- Drives one winding shaft of a film rewinder at up to 1,820 rpm and feeds it air at up to 6 bar. 120 a year.
- Distances run outward from the winding shaft's flange face. That flange is 125 mm across, with six M10 clearance holes on a 100 mm circle. Its 60 mm pilot stands out 8 mm, with an 8 mm air hole and an O-ring in its end. The shaft must come off with the bearings left in place.
- Two 6212 bearings (60 × 110 × 22 mm) start at 30 and 178 mm, with a spacer between them. A KM12 nut starts at 200 mm.
- A belt pulley (bore 45 mm, key 14 mm) fills 235 to 288 mm. A G1/4 rotary union follows.
- The assembled unit enters from outside through a 140 mm wall bore. The bearings' housing, which stands still, fills that bore from 20 mm on; the spindle's flange must end short of it.
- Torque is 56 Nm, briefly 84 Nm. If the shaft's far support yields, 300 kg of rolls and the shaft's own 50 kg or so bend the front seat with 2,940 N × 0.771 m + 490 N × 0.84 m = 2.68 kNm.

The winding shaft should come off without disturbing the bearings, so the spindle ends in a flange of its own. It is 18 mm thick and tapped for six M10 screws that enter from the shaft's side. At 125 mm it still passes the 140 mm wall bore. A recess 60 mm across and 8.2 mm deep centres the pilot, and its flat floor squeezes the O-ring.

Behind a 72 mm shoulder the spindle steps down: 60 mm for seats and M60 × 2 thread, 54 mm, then 45 mm for the pulley. Bearings, nut and pulley therefore all go on from the outer end. A KM12 nut doesn't lock itself. A lock washer would need a groove for its tab and, being 1.5 mm thick, would push the nut out from 200 to 201.5 mm, so the nut goes on with medium-strength thread locker instead. The thread must be free of oil for it, and the locker kept out of the bearing; a change of bearings takes fresh locker.

At the front seat 2.68 kNm / 21,200 mm³ gives 126 MPa. Tempered 42CrMo4 leaves margin for the notch at the shoulder.

Seats and thread are turned first, then port and pilot true to them. The 8 mm air passage is 266 mm long, so it is gun-drilled.

The model, in FreeCAD:

```python
"""Spindle. z points outward, and the winding shaft's flange face, the brief's datum, lies at z = 730."""

import math
import FreeCAD as App
import Part
from FreeCAD import Vector


def circle_of(d, count):
    angles = [math.radians(k * 360 / count) for k in range(count)]
    return [(d / 2 * math.cos(a), d / 2 * math.sin(a)) for a in angles]


end_play = 0.2
seat_fit = 0.02  # a bearing's outer ring in its N7 seat, a key in its P9 seat
reliefs = {20: (16.4, 5), 50: (47.7, 4), 60: (57, 4)}  # DIN 76 thread undercuts: diameter and width
key_sizes = {18: (6, 6, 3.5, 2.8), 30: (8, 7, 4, 3.3), 35: (10, 8, 5, 3.3), 38: (10, 8, 5, 3.3), 45: (14, 9, 5.5, 3.8),
             50: (14, 9, 5.5, 3.8), 100: (28, 16, 10, 6.4)}  # DIN 6885: width, height, depth in shaft, depth in hub
bearing_sizes = {6006: (30, 38, 55, 13), 6007: (35, 43.6, 62, 14), 6210: (50, 62.8, 90, 20), 6212: (60, 76, 110, 22)}
port_d = 13.16
wall_in = 750
body_d = 60
body_end = 738
air_d = 8
hub_d = 125
hub_face = 730
hub_circle = 100
spindle_bearing_x = (760, 908)
spindle_end = 1020
housing_end = 930
spindle_seat_d = 45
belt_x = 965
pulley_key_z = 26
pulley_key = 40


def turned(start, steps, bore, edge=0.5):
    """A round piece along z: steps (diameter, up to z) from start; the bore is such steps.
    edge is the chamfer at both ends of the outside."""
    def stairs(rows):
        points = []
        z0 = start
        for d, z1 in rows:
            points += [Vector(d / 2, 0, z0), Vector(d / 2, 0, z1)]
            z0 = z1
        return points

    outside = stairs(steps)
    low, high = outside[0], outside[-1]
    outside = [low - Vector(edge, 0, 0), low + Vector(0, 0, edge), *outside[1:-1],
               high - Vector(0, 0, edge), high - Vector(edge, 0, 0)]
    points = outside + stairs(bore)[::-1]
    section = Part.Face(Part.makePolygon(points + points[:1]))
    return section.revolve(Vector(0, 0, 0), Vector(0, 0, 1), 360)


def drill(spots, d, z0, z1):
    return [Part.makeCylinder(d / 2, z1 - z0, Vector(x, y, z0)) for x, y in spots]


def keyseat(d, z, length, tight=seat_fit):
    width, height, depth, _ = key_sizes[d]
    x = d / 2 - depth
    r = (width - tight) / 2
    z0, z1 = z - length / 2 + r, z + length / 2 - r
    slot = Part.Wire([
        Part.LineSegment(Vector(x, -r, z0), Vector(x, -r, z1)).toShape(),
        Part.Arc(Vector(x, -r, z1), Vector(x, 0, z1 + r), Vector(x, r, z1)).toShape(),
        Part.LineSegment(Vector(x, r, z1), Vector(x, r, z0)).toShape(),
        Part.Arc(Vector(x, r, z0), Vector(x, 0, z0 - r), Vector(x, -r, z0)).toShape(),
    ])
    return Part.Face(slot).extrude(Vector(height, 0, 0))


# shaft seats 6212, M60 x 2 for a KM12 nut with thread locker, and a G1/4 port
d = bearing_sizes[6212][0]
undercut_d, undercut_w = reliefs[60]
spindle = turned(
    hub_face,
    [(hub_d, wall_in - 2), (72, spindle_bearing_x[0]), (d, housing_end - undercut_w + 1), (undercut_d, housing_end + 1),
     (d, housing_end + 14), (54, belt_x), (spindle_seat_d, spindle_end)],
    bore=[(body_d, body_end + end_play), (air_d, spindle_end - 16), (port_d, spindle_end)],
    edge=1)
for hole in drill(circle_of(hub_circle, 6), 10, hub_face, wall_in):
    spindle = spindle.cut(hole)
spindle = spindle.cut(keyseat(spindle_seat_d, belt_x + pulley_key_z, pulley_key))

result = spindle
Part.show(result)
```
